We need the stator iron for a four-pole, 60 Hz alternator of 300 kW, 300 a year. Its rotor is 416 mm in diameter and 430 mm long and needs an even 2 mm air gap; eight bars in the frame, bored together to 599.9 mm, grip the iron from outside, and a 10 mm pin through each reaches 12 mm into it, 140 mm from the engine end. The winding has 48 coils in two layers, with 96 wires of 1.5 mm in each slot behind a wedge 2 mm thick and as wide as the slot, the flux is about 78 mWb a pole, and a short circuit can throw some 17 kN m on the iron for an instant.

Alternating flux would heat solid iron, so the core is a stack of 0.5 mm electrical steel sheets, 430 mm long. The slots are notched one at a time, which needs only a small die. The stack is welded along its back, then ground to 600 mm true to its 420 mm bore. The bars grip it with 0.1 mm of interference, and the air gap stays even.

There are 48 slots, 13 mm wide and 32 mm deep. Their copper, 96 × 1.77 = 170 mm², fills 41% and leaves room for insulation. The mouths are 3.5 mm wide: the wires pass, and the wedge cannot.

Behind the slots lie 55 mm of iron. Half a pole's flux gives 0.039 / (0.055 × 0.43 × 0.97) = 1.7 T, about as much as this steel should carry.

Eight blind holes take the pins. In a short circuit each bears 17,000 / 0.3 / 8 = 7.1 kN, or 59 MPa on its 12 mm.

The part in FreeCAD (millimetres):

```python
"""Stator core."""

import math
import FreeCAD as App
import Part
from FreeCAD import Vector

DRILL_POINT = 0.3  # of the diameter
FRAME_D = 656
LANDING_BARS = 8
STATOR_PIN_D = 10
STATOR_PIN_L = 40
STATOR_PIN_Z = 455
STATOR_D = 600
STATOR_BORE = 420
CORE_Z = 315
CORE_L = 430
STATOR_SLOTS = (48, 13, 213, 245)  # count, width, inner and outer radius
SLOT_MOUTH = 3.5


def polar(radius, angle, z=0):
    return Vector(radius * math.cos(math.radians(angle)), radius * math.sin(math.radians(angle)), z)


LANDING_ANGLES = [(k + 0.5) * 360 / LANDING_BARS for k in range(LANDING_BARS)]
STATOR_PIN_FLOOR = FRAME_D / 2 - STATOR_PIN_L - 2


def slotted_core(diameter, bore, length, slots, mouth):
    count, wide, inner, outer = slots
    ring = Part.makeCylinder(diameter / 2, length).cut(Part.makeCylinder(bore / 2, length))
    points = [
        Vector(bore / 2 - 1, -mouth / 2, 0),
        Vector(inner, -mouth / 2, 0),
        Vector(inner, -wide / 2, 0),
        Vector(outer, -wide / 2, 0),
        Vector(outer, wide / 2, 0),
        Vector(inner, wide / 2, 0),
        Vector(inner, mouth / 2, 0),
        Vector(bore / 2 - 1, mouth / 2, 0),
    ]
    slot = Part.Face(Part.makePolygon(points + points[:1])).extrude(Vector(0, 0, length))
    return ring.cut([slot.rotated(Vector(0, 0, 0), Vector(0, 0, 1), k * 360 / count) for k in range(count)])


def radial_holes(diameter, start, end, z, angles):
    return [Part.makeCylinder(diameter / 2, end - start, polar(start, angle, z), polar(1, angle)) for angle in angles]


core = slotted_core(STATOR_D, STATOR_BORE, CORE_L, STATOR_SLOTS, SLOT_MOUTH)
core = core.cut(radial_holes(STATOR_PIN_D, STATOR_PIN_FLOOR, STATOR_D / 2 + 1, STATOR_PIN_Z - CORE_Z, LANDING_ANGLES))
core = core.cut([
    Part.makeCone(STATOR_PIN_D / 2, 0, DRILL_POINT * STATOR_PIN_D, polar(STATOR_PIN_FLOOR, angle, STATOR_PIN_Z - CORE_Z), polar(-1, angle))
    for angle in LANDING_ANGLES
])

result = core
Part.show(result)
```
